Upper front cover of a running robot's torso, ten a year. Datum: midway between the hips, x forward, z up.

It joins the lower front cover at z = 450 and meets the back at x = 0. Inside, the frame reaches y = ±147 and the leads x = 115.

- Fixing: frame tongues end at y = ±158, z = 606, with M4 threads at x = 8.
- Shoulders: round covers, 135 mm across, on the axis x = 0, z = 690.
- Crash hoops: 14 mm rod at y = ±50, from z = 625 to 735. They are on the frame already when the cover goes on from the front.
- Foam: bars beside the hoops, at y = ±80 to ±135, stand in front of the cover up to z = 691.
- Side hatches: 3.2 mm thick, flush, up to z = 505 and x = 70.
- Roof: stop button (22 mm) at x = 24, y = 40; switch (16 mm) at y = -40.
- Charging lead: 14 mm grommet at (114, -112, 753), tilted 45°.
- Timing tag, 24 × 74 mm, on the right side at z = 527.

It protects against dust and scrapes; the hoops take a straight fall.

Straight falls go into the hoops, so this is a light skin: PA12, powder-printed, with a 2 mm wall. In a rolled fall the foam beside the hoops presses on it, which a drop test must judge. Ten a year would never pay for a mould, and printing gives the bosses and seats at no extra work.

The wall grows to 6 mm in two places. At z = 450 it gives a broad edge for bonding the lower cover. Round the side hatches it leaves room for a recess 3.4 mm deep, with a ledge on which the panels lie flush.

The cover has to pass over fitted hoops, so it has two upright slots, 126 × 16 mm, instead of four round holes. Between the rods each slot would stay open for 96 mm and let dust in from the front, so a rubber plug, 96 × 16 mm, is pushed in there once the cover is on. Grooves in its long sides grip the 2 mm wall: it is 16 mm wide between their floors and 20 mm over the lips. It has to come out before the cover does. Half-round openings of 136 mm take the shoulder covers.

A boss on each side lies on the frame's tongue, with its M4 head sunk. Thickened seats carry the button, switch and grommet, and a flat one the timing tag. Fields of 2.5 mm holes below the shoulders let air through.

The roof alone is too weak for the stop button. It is 2 mm thick and free at x = 0, so a push of 100 N, 40 mm from the front bend and spread over 114 mm, would sink it by about 16 mm at some 53 MPa; PA12 bears about 48. So two ribs stand under the roof, 3 mm thick, at y = 22 and 58, from the seam to the chest and down to z = 745.5, where the frame's top edge (z = 745) holds them up.

The button sits 38 mm behind the frame's front plate, over which ribs that end at the seam would tip. These run on under the back cover, 11.5 mm high and 3 mm clear of it, to the rear plate at x = -62 to -65. Resting on both plates, they let the same push sink the button by about 1.2 mm, the 0.5 mm gap included, at some 14 MPa.

The part in build123d (millimetres):

```python
"""Chest shell upper."""

import functools
import math
from build123d import *

SHOULDER_Z = 690
METRIC = {3: (0.5, 3.4, 6, 5.5, 2.5), 4: (0.7, 4.5, 8, 7, 3), 5: (0.8, 5.5, 10, 8.5, 4), 6: (1, 6.6, 11, 10, 5), 8: (1.25, 9, 15, 13, 6), 10: (1.5, 11, 18, 16, 8)}
RELIEF = 0.2  # the gap under the side hatches
FRAME_X = 62
FRAME_T = 3
DECK_Z = 606
DECK_TIP = 158
SEAM_SCREW_X = 8
SHELL = [(222, 101, -108, 116), (300, 113, -112, 118), (400, 132, -114, 122), (500, 154, -115, 131), (600, 168, -115, 140), (680, 170, -113, 143),
         (720, 170, -104, 135), (745, 170, -88, 119), (762, 168, -68, 98), (775, 162, -38, 64)]
SHELL_WALL, SHELL_CORNER, SEAM = 2, 52, 0.2
SHELL_SPLIT = 450  # each half is printed in two lengths
FLANK_HALF = 70
FLANK_TOP = 505
FLANK_R = 58
FLANK_T = 3.2
FLANK_LAP = 8
LEDGE_W = 6
THICK_WALL = 6
SHELL_FEET, BUMPERS = [(-40, 232), (40, 232)], [(-22, 352), (22, 352)]
CONE_R = 68
VENT_PITCH = 9
BACK_PINHOLES = [(x, z) for x in (-93, -78) for z in (360, 430, 500)]
BACK_POCKETS, BACK_POCKET_W, BACK_POCKET_AT = (608, 654), 16, (-84, 149)  # heights, width, and the inner corner (x, y)
TRACKER, TRACKER_AT, TRACKER_TILT, TRACKER_TURN = (24, 74, 11), (50, -159.5, 527), 10.5, -42
HOOP_D = 14
HOOP_Y = 50
HOOP_Z = (625, 735)
BUTTON_AT, BUTTON_D, SWITCH_AT, SWITCH_D = (24, 40, 776), 22, (24, -40, 776), 16
ROOF_RIBS, ROOF_RIB_T, ROOF_RIB_Z = (22, 58), 3, (745.5, 757)  # places beside the stop button; heights of the foot, just above the frame, and of the tail's top
GROMMET_AT, GROMMET_TILT, GROMMET_D = (114, -112, 753), 45, 14
POST_Y = 100
POST_Z = (535, 700)
POST_D = 14
CAGE_LEAD = (30, 585)


def rounded(s, depth, how):
    """Rows that close the end s over depth: a "dome", a barrel about "y" or "z" (which narrows at its tip, for draft), or "flat" with an edge of that radius."""
    x, y0, y1, z0, z1, n, mid = s
    y, out = (y0 + y1) / 2, []
    for f in (0.12, 0.2, 0.3, 0.4, 0.5, 0.6, 0.7, 0.8, 0.87, 0.93, 0.97, 0.99, 1):
        fy, fz = {"dome": (f, f), "y": (1, f), "z": (f, 1 - (1 - f) ** 4 * 1.3), "flat": (1, 1)}[how]
        edge = abs(depth) * (1 - f) * (how == "flat")
        out.append((x + depth * (1 - math.sqrt(1 - f * f)), y + (y0 - y) * fy + edge, y + (y1 - y) * fy - edge, mid + (z0 - mid) * fz + edge, mid + (z1 - mid) * fz - edge, n, mid))
    return out


def even(rows):
    """Rows at even steps, on curves that pass through the given ones and never overshoot them: a loft through uneven sections bulges."""
    flat = [(*r[:5], *(r[5] if isinstance(r[5], tuple) else (r[5], r[5])), r[6]) for r in rows]
    steps = [math.hypot(b[0] - a[0], max(abs(v - u) for u, v in zip(a[1:5], b[1:5]))) for a, b in zip(flat, flat[1:])]
    rates = [[(v - u) / h for u, v in zip(a, b)] for a, b, h in zip(flat, flat[1:], steps)]
    slopes = [rates[0], *([2 * p * q / (p + q) if p * q > 0 else 0 for p, q in zip(a, b)] for a, b in zip(rates, rates[1:])), rates[-1]]
    out, count = [], min(max(round(sum(steps) / 15), 20), 40)
    for i in range(count):
        s, k = i * sum(steps) / (count - 1), 0
        while k < len(steps) - 1 and s > steps[k]:
            s, k = s - steps[k], k + 1
        t, h = s / steps[k], steps[k]
        r = [(1 + 2 * t) * (1 - t) ** 2 * a + t * (1 - t) ** 2 * h * p + t * t * (3 - 2 * t) * b + t * t * (t - 1) * h * q for a, b, p, q in zip(flat[k], flat[k + 1], slopes[k], slopes[k + 1])]
        out.append((*r[:5], (r[5], r[6]), r[7]))
    return out


def laid(rows, wall, start, end, past):
    rows = [(*r[:5], r[5] if len(r) > 5 else 2.5, r[6] if len(r) > 6 else (r[3] + r[4]) / 2) for r in rows]
    if wall:
        slope = lambda k, i: (rows[min(k + 1, len(rows) - 1)][i] - rows[max(k - 1, 0)][i]) / (rows[min(k + 1, len(rows) - 1)][0] - rows[max(k - 1, 0)][0])
        rows = [(r[0], *(r[i] + wall * math.hypot(1, slope(k, i)) * (1 if i % 2 else -1) for i in range(1, 5)), *r[5:]) for k, r in enumerate(rows)]
    for way, how in ((1, start), (-1, end)):
        first, rest = (rows[0], rows[1:]) if way > 0 else (rows[-1], rows[-2::-1])
        first = (first[0] + way * (wall if how else -past * bool(wall)), *first[1:])
        rows = ((rounded(first, way * max(how[0] - wall, 1), how[1]) if how else [first]) + rest)[::way]
    return even(rows)


ADD = Mode.ADD
CUT = Mode.SUBTRACT
SKETCH_PLANES = {"X": (Plane.YZ, 1), "Y": (Plane.XZ, -1), "Z": (Plane.XY, 1)}


def discs(diameter, places=((0, 0),)):
    with BuildSketch() as sketch:
        with Locations(*places):
            Circle(diameter / 2)
    return sketch.sketch


def rect(u0, u1, v0, v1, radius=0):
    with BuildSketch() as sketch:
        with Locations(((u0 + u1) / 2, (v0 + v1) / 2)):
            RectangleRounded(abs(u1 - u0), abs(v1 - v0), radius) if radius else Rectangle(abs(u1 - u0), abs(v1 - v0))
    return sketch.sketch


def slots(length, width, places, angle=0):
    with BuildSketch() as sketch:
        with Locations(*places):
            SlotOverall(length, width, rotation=angle)
    return sketch.sketch


def prism(sketch, axis, start, end, mode=ADD):
    """Extrudes a sketch between two coordinates along an axis."""
    plane, way = SKETCH_PLANES[axis]
    return extrude(plane.offset(way * start) * sketch, amount=abs(end - start), dir=plane.z_dir * math.copysign(1, way * (end - start)), mode=mode)


def holes(diameter, places, axis, start, end):
    prism(discs(diameter, places), axis, start, end, CUT)


def counterbored(size, places, axis, mouth, seat, end):
    holes(METRIC[size][1], places, axis, mouth, end)
    holes(METRIC[size][2], places, axis, mouth, seat)


POSTS = [(way * POST_Y, z) for way in (-1, 1) for z in POST_Z]
HOOP_FOOT = FRAME_X + FRAME_T
SHELL_ROWS = [(z, -half, half, back, chest) for z, half, back, chest in SHELL]
TRACKER_SEAT = Pos(*TRACKER_AT) * Rot(90 + TRACKER_TILT, 0, 0) * Rot(0, 0, -TRACKER_TURN)
GROMMET_SEAT = Pos(*GROMMET_AT) * Rot(0, GROMMET_TILT, 0)


def torso_section(z, half, deep, way, wall):
    """Half of the torso across z: flat flanks, a flat back or chest, and round corners. A room reaches 1 past the seam."""
    r, seam = min(SHELL_CORNER - wall, 0.7 * deep, 0.7 * half), -way * bool(wall)
    a, b, c, d = (Vector(way * x, y, z) for x, y in ((deep - r, -half), (deep, r - half), (deep, half - r), (deep - r, half)))
    start, end = Vector(seam, -half, z), Vector(seam, half, z)
    return Wire([Edge.make_line(start, a), Edge.make_tangent_arc(a, (way, 0, 0), b), Edge.make_line(b, c), Edge.make_tangent_arc(c, (0, 1, 0), d), Edge.make_line(d, end), Edge.make_line(end, start)])


@functools.cache
def torso_body(way, wall=0.0):
    """The front (1) or back (-1) half of the torso, or the room inside a wall."""
    rows = laid(SHELL_ROWS, wall, None, None, 1)
    if wall:  # the roof keeps its wall
        (*_, below, last), roof = rows, SHELL[-1][0] - wall
        share = (roof - below[0]) / (last[0] - below[0])
        rows[-1] = tuple(a + share * (b - a) for a, b in zip(below[:5], last[:5]))
    return Solid.make_loft([torso_section(z, half, chest if way > 0 else -back, way, wall) for z, _, half, back, chest, *_ in rows])


def flank(more=0):
    return rect(-FLANK_HALF - more, FLANK_HALF + more, 100, FLANK_TOP + more, FLANK_R + more)


def seam_boss(way, z):
    """A boss that lies on a tongue of the frame."""
    return rect(way * SEAM, way * 16, z - 8, z + 8)


def seam_screw(way, side, z, tip):
    counterbored(4, [(way * SEAM_SCREW_X, z)], "Y", side * 200, side * (tip + 4), side * tip)


def pillars(way, diameter, places, foot):
    """From a frame plate out into the shell's wall."""
    z = places[0][1]
    (z0, _, *low), (z1, _, *high) = next(rows for rows in zip(SHELL, SHELL[1:]) if rows[1][0] > z)
    skin = low[way > 0] + (high[way > 0] - low[way > 0]) * (z - z0) / (z1 - z0)
    prism(discs(diameter, places), "X", way * foot, skin - way * SHELL_WALL / 2)


def vents(inner, outer, below):
    """Places (x, z) of a staggered field of holes round the shoulder's axis."""
    grid = [((i + 0.5 * (k % 2)) * VENT_PITCH, (k + 0.5) * VENT_PITCH) for i in range(-16, 17) for k in range(-16, 17)]
    return [(x, z) for x, z in grid if inner < math.hypot(x, z) < outer and z < below]


def back_pockets(more=0):
    """Cuts the pockets behind the shoulders, or with more, the room for their walls."""
    (x, y), half = BACK_POCKET_AT, BACK_POCKET_W / 2 + more
    prism(Sketch() + [rect(side * (y - more), side * 200, z - half, z + half, 2 + more) for side in (-1, 1) for z in BACK_POCKETS], "X", -200, x + more, CUT)


def roof_ribs(start, end, top, mode=ADD):
    """Ribs on both sides of the stop button, which rest on the frame."""
    prism(Sketch() + [rect(y - ROOF_RIB_T / 2, y + ROOF_RIB_T / 2, ROOF_RIB_Z[0], top) for y in ROOF_RIBS], "X", start, end, mode)


@functools.cache
def shell_half(way):
    field = [(x, SHOULDER_Z + z) for x, z in vents(CONE_R + 7, 138, -42) if 17 < way * x < 70 and not (way > 0 and z < -125)]
    with BuildPart() as room:  # the wall stays thick round the flanks and at the joint of the two lengths
        add(torso_body(way, SHELL_WALL))
        prism(flank(FLANK_LAP) + rect(-200, 200, SHELL_SPLIT - 10, SHELL_SPLIT + 10), "Y", -200, 200, CUT)
        roof_ribs(0, 200, 800, CUT)
        back_pockets(SHELL_WALL)
    with BuildPart() as core:
        add(torso_body(way, THICK_WALL))
        roof_ribs(0, 200, 800, CUT)
        back_pockets(SHELL_WALL)
    with BuildPart() as recess:
        prism(flank(), "Y", -200, 200)
        add(torso_body(way, FLANK_T + RELIEF), mode=CUT)
    with BuildPart() as half:
        add(torso_body(way))
        prism(rect(-SEAM, SEAM, 0, 900) + flank(-LEDGE_W), "Y", -200, 200, CUT)
        for hollow in (core.part, room.part, recess.part):
            add(hollow, mode=CUT)
        for side in (-1, 1):  # the roof's ribs, between the shoulders, stay whole
            holes(2 * CONE_R, [(0, SHOULDER_Z)], "Y", side * 100, side * 200)
        for side in (-1, 1):
            holes(2.5, field, "Y", side * 140, side * 180)
        for side in (-1, 1):
            prism(seam_boss(way, DECK_Z), "Y", side * DECK_TIP, side * 166.8)
            seam_screw(way, side, DECK_Z, DECK_TIP)
        pillars(way, 14, SHELL_FEET, HOOP_FOOT)
        counterbored(4, SHELL_FEET, "X", way * 200, way * (HOOP_FOOT + 4), way * HOOP_FOOT)
        if way < 0:
            holes(POST_D + 2, POSTS, "X", -200, 0)
            holes(14, [CAGE_LEAD], "X", -200, 0)
            holes(3, BACK_PINHOLES, "Y", -200, 200)
            back_pockets()
        else:
            pillars(way, 18, BUMPERS, HOOP_FOOT + 0.5)
            prism(slots(HOOP_Z[1] - HOOP_Z[0] + HOOP_D + 2, HOOP_D + 2, [(s * HOOP_Y, sum(HOOP_Z) / 2) for s in (-1, 1)], 90), "X", 0, 200, CUT)  # rubber plugs close them between the rods
            roof_ribs(-HOOP_FOOT, HOOP_FOOT, ROOF_RIB_Z[1])  # their tails reach the frame's rear plate, under the back cover
            with Locations(TRACKER_SEAT):
                Box(TRACKER[0], TRACKER[1] - 10, 3.5, align=(Align.CENTER, Align.CENTER, Align.MAX))
            for seat, diameter in ((Pos(*BUTTON_AT), BUTTON_D), (Pos(*SWITCH_AT), SWITCH_D), (GROMMET_SEAT, GROMMET_D)):
                with Locations(seat):
                    Cylinder(diameter / 2 + 6, 6, align=(Align.CENTER, Align.CENTER, Align.MAX))
                    Cylinder(diameter / 2 + 0.15, 30, mode=CUT)
    return half.part


way = 1
upper = True

with BuildPart() as shell:
    add(shell_half(way))
    split(bisect_by=Plane.XY.offset(SHELL_SPLIT), keep=Keep.TOP if upper else Keep.BOTTOM)

result = shell.part
```
